Design the core round which two 4 mm motor leads wind and unwind as a robot's wrist tilts through 240°. It is fixed to the motor inside the wrist head and turns with it.

Datum: the tilt axis, z = 0 on the end of a boss on the motor, z outward. The boss is 10 mm wide, 16 mm long and 6 mm high, with an M3 thread 8 mm deep in its middle. The leads leave the motor parallel to z, 8 mm either side of the axis, at the two ends of the boss.

They pass through a fixed ring with a 33 mm bore, from z = 8 to 26.5. Outside it they coil in two flat spirals, centred on z = 31.5 and 35.5. A cover closes the space at z = 39.9.

The leads must be tied down before they reach the motor, and must not bend tighter than 13 mm radius at their middle. The part must not turn on its boss. 2,000 a year.

The leads set both diameters. At the foot the neck has a radius of 5.9 mm; half a lead more is 7.9 mm, so both leads run straight out of the motor and a tie can draw them onto the neck. At the spirals the radius is 12.5 mm, which bends the leads at 14.5 mm, above the 13 mm limit.

A cone joins the two inside the ring. At the ring's outer end it has grown to 11.9 mm, which leaves 4.6 mm for a 4 mm lead. The cylinder runs from z = 28.5 to 39, wide enough for both spirals and 0.9 mm short of the cover.

One M3 screw down the middle holds it. Two prongs, 5 mm long and 10.4 mm apart, straddle the boss and stop it from turning.

It is moulded in PA6-GF30, parted along its axis. A slide hollows it from the outer end down to the screw's seat, which keeps the cone and cylinder at 2.5 to 3 mm of wall.

The part in CadQuery (millimetres):

```python
"""A5 cable drum."""

import cadquery as cq

CLEAR = {3: 3.4, 4: 4.5, 5: 5.5, 6: 6.6, 8: 9, 10: 11}
SINK = {3: 6.5, 4: 8, 5: 10, 6: 11, 8: 15}
MOTOR_SIDE = 40
SOCKET = (10, 10, 6)
CASE_THREAD = (3, 8)
DRUM_NECK = (5.9, 33)
DRUM_BODY = (12.5, 54, 64.5)
DRUM_FORK = (16, 6, 5)
DRUM_SEAT = 10


def spun(profile):
    """A profile of (radius, height), turned about z."""
    return cq.Workplane("XZ").polyline(profile).close().revolve(360, (0, 0, 0), (0, 1, 0))


DRUM_FOOT = MOTOR_SIDE / 2 - 0.5 + SOCKET[2]


def drum_room():
    """The drum is hollow down to the seat of its screw."""
    (r, start, end), m, seat = DRUM_BODY, CASE_THREAD[0], DRUM_FOOT + DRUM_SEAT
    return spun([(0, DRUM_FOOT), (CLEAR[m] / 2, DRUM_FOOT), (CLEAR[m] / 2 + 0.1, seat), (SINK[m] / 2 + 0.5, seat), (r - 2.7, start), (r - 2.5, end), (0, end)])


def make_a5_cable_drum():
    """Its z runs out through the fixed ring, from z = 0 on the motor's axis, so the boss's end, the brief's datum, lies at z = 25.5; the fork at its foot keeps it from turning on the motor."""
    (neck, neck_z), (r, start, end), (w, t, depth) = DRUM_NECK, DRUM_BODY, DRUM_FORK
    drum = spun([(0, DRUM_FOOT), (neck, DRUM_FOOT), (neck, neck_z), (r, start), (r, end - 0.5), (r - 0.5, end), (0, end)])
    fork = (
        cq.Workplane("XY", origin=(0, 0, DRUM_FOOT - depth))
        .rect(w, t)
        .extrude(depth + 3)
        .edges("|Z")
        .fillet(1)
    )
    gap = cq.Workplane("XY").rect(SOCKET[0] + 0.4, 2 * t).extrude(DRUM_FOOT)
    return drum.union(fork).cut(gap).cut(drum_room())


result = make_a5_cable_drum()
```
